On a reducer's input hub a floating cam is kept from sliding off by a circlip. This piece goes between them.

- Hub: 26 across.
- Cam: flat face with a 26.4 bore whose edge is broken by 0.3. The cam shifts up to 0.2 sideways as it turns, so the faces rub.
- Circlip for a 26 shaft: only 1.5 wide at its narrow end.
- The space from cam to clip is 1.0 in the working position and grows to 1.24 when the cam is pushed back.
- A bearing race, 44.7 across inside at its narrowest, lies flush with the cam's face and must stay clear.
- Thrust 230 N, in grease.

Against the cam directly, the clip's narrow end would overlap the face by less than half a millimetre. A plain washer gives the cam a full ring to rub on instead.

It is 34.5 across, so even with the broken edge it bears on about 360 mm², or 0.6 MPa at 230 N. The rim stays well clear of the bearing race. The bore is 26.2, which sits close on the hub and leaves the sliding to the cam.

Because it rubs, I cut it by laser from strip that is already hardened spring steel, so there is no later heat treatment to warp it. Both faces are ground flat to 1 mm, and it is tumbled to take off the cut edge.

The part in CadQuery (millimetres):

```python
"""Thrust washer."""

import cadquery as cq

HUB_D = 26
WASHER_D = 34.5
WASHER_BORE = HUB_D + 0.2
WASHER_T = 1

result = (
    cq.Workplane("XY")
    .circle(WASHER_D / 2)
    .circle(WASHER_BORE / 2)
    .extrude(WASHER_T)
)
```
